The top module of a small positioning stage needs a lid round its moving platform. Datum: centre of the joint face on the housing, z up. The housing is 60 mm square.

What the lid must clear:
- four corner posts, 11 x 11 and 5 high, each with a lug 4.5 wide in y that reaches in to x = ±13.25 at y = ±21.25;
- M2 cap heads, Ø3.8, at (±15.5, ±21.25), tops at z = 7.8;
- a flexing plate at z = 5 to 5.8, out to x = ±17.75, y = ±23.5;
- moving end blocks out to x = ±19.5, y = ±11, up to z = 6.5;
- the platform, 22 square, top at z = 10, which carries the user's holder and must stand proud of the lid.

The housing has M2.5 threads on 20 x 54 and 54 x 20 mm. A hex key goes down through the lid at the corners of a 50 mm square. The lid takes handling only, in dry air. Make 300 a year.

The lid is a shell round moving parts, with different heights to clear. At 300 a year I mill it from 7075 plate, underside first, and anodise it.

It is 9.5 mm high, which leaves the platform 0.5 mm proud. The window is 23 mm square, 0.5 mm clear of the platform on each side. A hollow 47.3 mm square and 7 deep clears the end blocks by 0.5 mm in height and the ends of the flexing plate by 0.15 mm. Only over the four M2 heads does it go deeper, in Ø4.5 pockets to z = 8.3, so the rest of the top stays 2.5 mm thick.

The post pockets have 0.15 mm of play at the sides and above, so the lid seats on the housing's walls and not on the posts.

Eight M2.5 cap screws sink into Ø5 wells, 6 deep, with 3.5 mm left under their heads. The wells leave only 0.5 mm of wall on the outside, which is enough for a cover without load. Ø6 holes pass the key.

The part in build123d (millimetres):

```python
"""Z cover."""

from build123d import *

SIDE, HEIGHT, MODULE_H = 60, 55, 16
GAP = 0.5  # between what moves and what stands
CORNER_BREAK, EDGE_BREAK = 0.5, 0.2
POCKET_R = 2.5  # corners of milled pockets
MOUNT_PITCH, KEY_HOLE_D = 50, 6  # holes that pass the hex key
CLEAR = {2: 2.4, 2.5: 2.9, 3: 3.4}
Z_H = HEIGHT - 2 * MODULE_H
HOUSING_H, POST, POST_H = 13, 11, 5
POST_PLAY = 0.15  # the cover seats between the posts, not on them
LUG_X, LUG_W, LUG_R = 15.5, 4.5, 2.2  # each post has a lug for the guide plate
LUG_Y = SIDE / 2 - POST + LUG_W / 2
COVER_H = Z_H - GAP - HOUSING_H
Z_M, COVER_PITCH, COVER_WELL_D = 2.5, (20, 54), 5
COVER_WELL_H = 6
HOLLOW_H, HEAD_ROOM_D, HEAD_ROOM_H = 7, 4.5, 8.3  # under the cover, and over the guide's screws
PLATFORM = 22
WINDOW_R = 2.5
UP = (Align.CENTER, Align.CENTER, Align.MIN)


def level(z):
    return Plane.XY.offset(z)


def square_outline(side):
    with BuildSketch() as outline:
        Rectangle(side, side)
        chamfer(outline.vertices(), CORNER_BREAK)
    return outline.sketch


def module_block(height, broken):
    """The square block of a module, with its edges broken at the heights given."""
    with BuildPart() as block:
        extrude(square_outline(SIDE), height)
        chamfer([e for e in block.edges() if round(e.center().Z, 3) in broken], EDGE_BREAK)
    return block.part


def quadrants(points):
    """The points of one quadrant, and their three mirror images, in order round the middle."""
    return [[(su * u, sv * v) for u, v in points[::su * sv]] for su, sv in ((1, 1), (-1, 1), (-1, -1), (1, -1))]


def post_outlines(play=0):
    """The four corner posts with their lugs; they run out past the module's sides."""
    inner, outer = SIDE / 2 - POST - play, SIDE / 2 + POCKET_R
    tip, back = LUG_X - LUG_W / 2 - play, LUG_Y + LUG_W / 2 + play
    with BuildSketch() as outlines:
        for corners in quadrants([(tip, inner), (outer, inner), (outer, outer), (inner, outer), (inner, back), (tip, back)]):
            Polygon(*corners, align=None)
        fillet(outlines.vertices(), LUG_R)
    return outlines.sketch


def lug_places():
    return GridLocations(2 * LUG_X, 2 * LUG_Y, 2, 2)


def cover_screw_places():
    return [*GridLocations(*COVER_PITCH, 2, 2), *GridLocations(*COVER_PITCH[::-1], 2, 2)]


def window_outline():
    with BuildSketch() as outline:
        RectangleRounded(PLATFORM + 2 * GAP, PLATFORM + 2 * GAP, WINDOW_R)
    return outline.sketch


def hollow_outline():
    side = 2 * (LUG_Y + POST_PLAY) + LUG_W
    with BuildSketch() as outline:
        RectangleRounded(side, side, 2 * POCKET_R)
    return outline.sketch


screws = cover_screw_places()
with BuildPart() as cover:
    add(module_block(COVER_H, (COVER_H,)))
    for outline, depth in ((post_outlines(POST_PLAY), POST_H + POST_PLAY), (hollow_outline(), HOLLOW_H), (window_outline(), COVER_H)):
        with BuildSketch():
            add(outline)
        extrude(amount=depth, mode=Mode.SUBTRACT)
    with lug_places():
        Cylinder(HEAD_ROOM_D / 2, HEAD_ROOM_H, align=UP, mode=Mode.SUBTRACT)
    with Locations(level(COVER_H)):
        with GridLocations(MOUNT_PITCH, MOUNT_PITCH, 2, 2):
            Hole(KEY_HOLE_D / 2)
        with Locations(*screws):
            CounterBoreHole(CLEAR[Z_M] / 2, COVER_WELL_D / 2, COVER_WELL_H)

result = cover.part
```
